We need the rear cover of a robot hand. Origin at the wrist face on the middle plane: x across, y to the back, z to the fingers.

It meets the front cover at a seam at y = -0.8, flush with it: 44 mm wide at z = 0 and 69.6 at z = 45 to 56. The front cover has M1.6 threads there at x = ±31.3, z = 37 and 46. The frame offers M2 threads at (±12.5, 60.8) on a face at y = 12.8, and at (±7.8, 6.5) on two bosses 4.4 mm across that end at y = 11.2. The knuckles start at z = 65.2. A wrist plate 39.6 mm wide, its rear corners rounded to a radius of 10.5 mm, reaches back to y = 9.5 and up to z = 2.5. Inside, clear a circuit board 36 mm wide, z = 15 to 56, with a tab 16.8 mm wide that goes on to z = 63.6; its rear face is at y = 14, and its screw heads end at y = 15.6. Clear the frame too: its sides stand at x = ±28.2 up to z = 49.5 and at ±31.4 from z = 51.4, where the rear corners slope in from y = 7.2, by way of x = ±28.4 at y = 9.9, to x = ±23.2 at y = 12.8.

Stay in front of y = 22. The cover takes falls, and about 30 N from the front cover. Tools have no slides. 3,000 a year.

Falls, a flush seam and 3,000 a year suit a die casting in A380, nickel-plated. Everything faces along y, so a two-part die makes the whole form and only the screw holes are drilled afterwards.

The wall is 1.3 mm and the floor at the wrist 1.5 mm. The back swells to y = 19.4, which clears the board, and narrows towards the wrist. The top edge stops 0.25 mm short of the knuckles, and the wrist opening leaves the same gap round the plate. At the top edge the frame's corners at x = ±31.4, y = 7.2 come within 0.05 mm of the inside wall. Castings vary by more, so the cover could ride on them. The wall must be hollowed by 0.3 mm there, from z = 61 up, which leaves 1 mm; the hollow runs out straight towards the seam, so the die still opens.

Two shallow cones, 0.8 mm deep, slip over the frame's wrist bosses. They narrow from 5 to 4.5 mm, so the shell finds its place before any screw is in. All eight screws go in from the back with their heads sunk in wells. The four side screws run down long posts and seat only 2 mm from the seam, so short M1.6 screws reach the front cover.

The part in CadQuery (millimetres):

```python
"""Back shell."""

import math
import cadquery as cq

DRAFT = 2
LEAD = 0.3
SHELL_SCREW_SEAT = 2
SEAM_Y = -0.8
PALM_ROWS = [(-2, 20.2, -10, 11, 2.7, 2.3), (0, 22, -10.8, 12, 2.8, 2.3), (5, 25.4, -12.6, 15, 3.1, 2.6),
             (12, 28.9, -14, 17.8, 3.7, 2.9), (20, 31.5, -14.5, 19, 4, 2.9),
             (30, 33.5, -14.4, 19.4, 4.1, 2.9), (45, 34.8, -14, 19.2, 4.1, 2.9), (56, 34.8, -13.3, 18.4, 4.1, 2.9),
             (65, 34.5, -11.4, 16.8, 4.2, 2.9), (72, 33.8, -10.1, 15.3, 4.2, 2.9)]
DECK_Z = 65.2  # where the knuckle blocks sit
BACK_WALL = 1.3
FLOOR_T = 1.5
SIDE_SCREWS = [(side * 31.3, z) for side in (-1, 1) for z in (37, 46)]
TOP_SCREW_Z = 60.8
TOP_SCREWS = [(side * 12.5, TOP_SCREW_Z) for side in (-1, 1)]
WRIST_SCREWS, WRIST_BOSS_D, WRIST_BOSS_Y, PILOT_DEPTH = [(side * 7.8, 6.5) for side in (-1, 1)], 4.4, 11.2, 0.8  # the frame's two bosses pilot the back shell
BOSS_D, TOP_BOSS_D, TOP_SEAT = 5.2, 6.4, 1.4
SEAM_GAP = 0.25
FRAME_BACK = 12.8
PLATE_T = 2.5
PLATE_X = 19.8
PLATE_Y = (-7.5, 9.5)
PLATE_R = 10.5


def tan(angle):
    return math.tan(math.radians(angle))


def bow(low, high, crown, height, n_low, n_high, count):
    """Points and end directions of a half oval that stands on low and high, with draft at both feet."""
    fine = []
    for k in range(601):
        n, reach = (n_low, low - crown) if k < 300 else (n_high, high - crown)
        rise = math.sin(k * math.pi / 600) ** (2 / n) if 0 < k < 600 else 0
        lean = math.copysign(tan(DRAFT) * abs(height) * rise, reach)
        fine.append(cq.Vector(crown + (reach - lean) * abs(math.cos(k * math.pi / 600)) ** (2 / n), height * rise))
    run = [0]
    for a, b in zip(fine, fine[1:]):
        run.append(run[-1] + (b - a).Length)
    points = [fine[0]]
    for k in range(1, count):
        s = run[-1] * k / count
        i = sum(r <= s for r in run) - 1
        points.append(fine[i] + (fine[i + 1] - fine[i]) * ((s - run[i]) / (run[i + 1] - run[i])))
    points.append(fine[-1])
    return points, [cq.Vector(tan(DRAFT), way * math.copysign(1, height)).normalized() * (run[-1] / count) for way in (1, -1)]


def between(rows, steps, s):
    """The row at s, on curves that pass through the given rows and never overshoot them."""
    rates = [[(v - u) / h for u, v in zip(a, b)] for a, b, h in zip(rows, rows[1:], steps)]
    slopes = [rates[0], *([2 * p * q / (p + q) if p * q > 0 else 0 for p, q in zip(a, b)] for a, b in zip(rates, rates[1:])), rates[-1]]
    k = 0
    while k < len(steps) - 1 and s > steps[k]:
        s, k = s - steps[k], k + 1
    t, h = s / steps[k], steps[k]
    return [(1 + 2 * t) * (1 - t) ** 2 * a + t * (1 - t) ** 2 * h * p + t * t * (3 - 2 * t) * b + t * t * (t - 1) * h * q
            for a, b, p, q in zip(rows[k], rows[k + 1], slopes[k], slopes[k + 1])]


def even(rows, wall, count):
    """Rows at even steps, a wall inside the given ones."""
    steps = [math.hypot(b[0] - a[0], max(abs(v - u) for u, v in zip(a[1:4], b[1:4]))) for a, b in zip(rows, rows[1:])]
    out = [between(rows, steps, k * sum(steps) / (count - 1)) for k in range(count)]
    near = [(out[max(k - 1, 0)], out[min(k + 1, count - 1)]) for k in range(count)]
    inset = lambda a, b, i: wall * min(math.hypot(1, (b[i] - a[i]) / (b[0] - a[0])), 2)
    return [(r[0], r[1] - inset(*n, 1), r[2] + inset(*n, 2), r[3] - inset(*n, 3), *r[4:]) for r, n in zip(out, near)]


def palm_section(z, half, front, back, n_front, n_back):
    sides = [bow(-half, half, 0, y - SEAM_Y, n, n, 22) for y, n in ((front, n_front), (back, n_back))]
    return cq.Wire.assembleEdges([
        cq.Edge.makeSpline([cq.Vector(p.x, SEAM_Y + p.y, z) for p in points], tangents=ways, parameters=list(range(23)), scale=False)
        for points, ways in sides
    ])


def palm_body(wall=0):
    """The smooth body of the palm, or the room a wall inside it."""
    return cq.Workplane(obj=cq.Solid.makeLoft([palm_section(*row) for row in even(PALM_ROWS, wall, 16)]))


def shell_zone():
    """What the shell spans behind the seam: from the wrist face to the deck."""
    top, rise = DECK_Z - SEAM_GAP, 22 * tan(0.6)
    return (
        cq.Workplane("YZ")
        .polyline([(SEAM_Y, 0), (SEAM_Y + 22, rise), (SEAM_Y + 22, top - rise), (SEAM_Y, top)])
        .close()
        .extrude(37, both=True)
    )


def shell_room(wall):
    """The room inside the shell, above its floor."""
    above_floor = (
        cq.Workplane("YZ")
        .polyline([(SEAM_Y - 22, FLOOR_T - 22 * tan(0.6)), (SEAM_Y + 22, FLOOR_T + 22 * tan(0.6)), (SEAM_Y + 22, 80), (SEAM_Y - 22, 80)])
        .close()
        .extrude(40, both=True)
    )
    return palm_body(wall).intersect(above_floor)


def wrist_opening():
    return (
        cq.Workplane("XY", origin=(0, sum(PLATE_Y) / 2, -2))
        .rect(2 * (PLATE_X + SEAM_GAP), PLATE_Y[1] - PLATE_Y[0] + 2 * SEAM_GAP)
        .extrude(PLATE_T + 2.2)
        .edges("|Z and >Y")
        .fillet(PLATE_R + SEAM_GAP)
    )


def back_rods(places, d, y, length, angle):
    """Tapered pins that stand at places (x, z) and point to the back of the hand."""
    pins = [
        cq.Solid.makeCone(d / 2, d / 2 + length * tan(angle), length, cq.Vector(x, y, z), cq.Vector(0, 1, 0))
        for x, z in places
    ]
    return cq.Workplane(obj=cq.Compound.makeCompound(pins))


def back_holes(places, d, y, length):
    """Straight screw holes at places (x, z) that run to the back of the hand."""
    return cq.Workplane("XZ", origin=(0, y, 0)).pushPoints(places).circle(d / 2).extrude(-length)


back_room = (
    shell_room(BACK_WALL)
    .cut(back_rods(SIDE_SCREWS, BOSS_D, SEAM_Y, 16, 1.5))
    .cut(back_rods(TOP_SCREWS, TOP_BOSS_D, FRAME_BACK, 6, DRAFT))
    .cut(back_rods(WRIST_SCREWS, TOP_BOSS_D + 0.2, WRIST_BOSS_Y - PILOT_DEPTH, 6, DRAFT))
    .union(back_rods(WRIST_SCREWS, WRIST_BOSS_D + 2 * LEAD, WRIST_BOSS_Y - PILOT_DEPTH, PILOT_DEPTH, -17))
)

back_outside = (
    palm_body()
    .intersect(shell_zone())
    .cut(back_rods(SIDE_SCREWS, 3.2, SEAM_Y + SHELL_SCREW_SEAT, 16, 1))
    .cut(back_rods(TOP_SCREWS, 4.1, FRAME_BACK + TOP_SEAT, 6, DRAFT))
    .cut(back_rods(WRIST_SCREWS, 4.1, WRIST_BOSS_Y + TOP_SEAT, 6, DRAFT))
)

result = (
    back_outside
    .cut(back_room)
    .cut(wrist_opening())
    .cut(back_holes(SIDE_SCREWS, 1.8, SEAM_Y - 1, 4))
    .cut(back_holes(TOP_SCREWS + WRIST_SCREWS, 2.2, WRIST_BOSS_Y - 1, 5))
)
```
